This board closes the right end of an organ clock's case, 360 mm deep, in rooms that swing from 35 to 75 % humidity. Measure y back from its front edge and z up from its underside.

Against its inner face come:
- the floor, 22 thick, at the bottom, with 8 mm dowels at y 70, 180 and 290, z 11
- a front rail, 24 deep, z 229 to 257
- a shelf behind the rail, z 245 to 257

A lid side rests on top at z 453, located by 8 mm dowels at y 215 and 320. The music barrel, 164.6 across at its rim, is drawn out sideways on the axis y 104, z 356. A fixed 6 mm stud passes through at y 169, z 445.5. A slider's tongue, 10 x 6, passes at y 256, z 342. Outside, a cover is screwed on at y 80 and 128, z 443, and a plaque at the same y, z 240. The cover's plug, 164.8 across, fills the barrel's opening and centres the barrel's bearing. We need 12 a year.

I rout the side from a joined pine board 27 mm thick. That takes 16 mm dowel holes from the inside and still leaves 11 mm of wood outside them.

Rail and shelf sit in one stepped housing 5 mm deep, so they bear on wood and not on glue alone.

The barrel's opening is 167 mm, 1.2 clear of its rim all round, because the pine closes in on the rim in dry weeks. Pine shrinks about 0.3 % across the grain for each percent of moisture, and loses some 2 % of moisture between a workshop at 50 % humidity and a room at 35. The opening then narrows by 167 x 0.003 x 2 = 1.0 mm, and keeps 1.4 of its 2.4 mm of play. At 165 mm it would have only 0.4 to give, and the barrel couldn't be drawn out. A plug of 164.8 would lie 2.2 mm loose in this opening, so I ask the designer of the cover's plug for 166.8, which centres the barrel's bearing as closely as before. The opening leaves 13.5 mm of wood up to the lid seam and 15.5 down to the housing. The cover's screws get 2.1 mm pilot holes against splitting.

The stud's hole is 6.05, for glue, with 4.5 mm above it. The slider's tongue measures 11.7 across its corners and passes a plain 13 mm hole, which is quicker than a slot. The lid dowels stand in the middle of the thickness, with 9.5 mm of wood on either side. The outer face also has a short groove, 42 x 8 and 6 deep, near the front.

The model, in OpenSCAD:

```openscad
// Right side.

$fn = 192;
EPS = 0.01;

GLUE = 0.05;
LEVER = 2;  // thickness of the cover's sheet
WIDTH = 580;
DEPTH = 360;
WALL = 27;
FLOOR = 22;
INNER = WIDTH - WALL;
RIGHT_SEAM = 453;
RAIL_Z = [229, 257];
RAIL_DEPTH = 24;
HOUSING = 5;
SHELF_Z = [245, 257];
SIDE_GROOVE = [40, 55.5, 42, 8, 6];  // y, z, length, width, depth
DOWEL_D = 8;
DOWEL_L = 30;
FLOOR_DOWELS = [for (y = [70, 180, 290]) [y, FLOOR / 2]];
LID_DOWELS = [215, 320];
BARREL_AT = [104, 356];
OPENING_D = 167;  // the pine narrows it by 1 mm in dry rooms, and the barrel's rim of 164.6 must still pass
PLAQUE_T = 7;
FRAME_AT = [169, 445.5];
STUD_D = 6;
TOE_Z = 339;
OCTAVE_ROW = 256;
SLIDER_T = 6;
TONGUE_W = 10;
SCREW_D = 3;
SCREW_L = 16;
COVER_SCREWS = [for (dy = [-24, 24]) [BARREL_AT[0] + dy, 443]];
PLAQUE_SCREWS = [for (dy = [-24, 24]) [BARREL_AT[0] + dy, 240]];

// An outline in (y, z), drawn out along x.
module prism(xs) {
    translate([xs[0], 0, 0])
        rotate([90, 0, 90])
            linear_extrude(height = xs[1] - xs[0])
                children();
}

// Holes along x, at points in (y, z).
module holes(points, d, xs) {
    prism(xs)
        for (p = points)
            translate(p) circle(d = d);
}

module through_holes(points, d) {
    holes(points, d, [INNER - EPS, WIDTH + EPS]);
}

// Pilot holes for wood screws, from the outer face.
module screw_holes(points, grip) {
    holes(points, 0.7 * SCREW_D, [WIDTH - (SCREW_L - grip + 1.5), WIDTH + EPS]);
}

// The side's housing for rail and shelf, and its dowel holes.
module side_joints() {
    prism([INNER - EPS, INNER + HOUSING])
        polygon([
            [-EPS, RAIL_Z[0]],
            [RAIL_DEPTH + 3, RAIL_Z[0]],
            [RAIL_DEPTH + 3, SHELF_Z[0]],
            [DEPTH + EPS, SHELF_Z[0]],
            [DEPTH + EPS, SHELF_Z[1]],
            [-EPS, SHELF_Z[1]]
        ]);
    holes(FLOOR_DOWELS, DOWEL_D, [INNER - EPS, INNER + DOWEL_L / 2 + 1]);
    for (y = LID_DOWELS)
        translate([INNER + WALL / 2, y, RIGHT_SEAM - DOWEL_L / 2 - 1])
            cylinder(d = DOWEL_D, h = DOWEL_L / 2 + 1 + EPS);
}

// A groove with round ends, in the outer face.
module side_groove() {
    y = SIDE_GROOVE[0];
    z = SIDE_GROOVE[1];
    length = SIDE_GROOVE[2];
    width = SIDE_GROOVE[3];
    depth = SIDE_GROOVE[4];
    prism([WIDTH - depth, WIDTH + EPS])
        hull()
            for (side = [-1, 1])
                translate([y, z + side * (length - width) / 2])
                    circle(d = width);
}

difference() {
    translate([INNER, 0, 0]) cube([WALL, DEPTH, RIGHT_SEAM]);
    side_joints();
    through_holes([BARREL_AT], OPENING_D);
    through_holes([FRAME_AT], STUD_D + GLUE);
    through_holes([[OCTAVE_ROW, TOE_Z + SLIDER_T / 2]], TONGUE_W + 3);
    side_groove();
    screw_holes(COVER_SCREWS, LEVER);
    screw_holes(PLAQUE_SCREWS, PLAQUE_T);
}
```
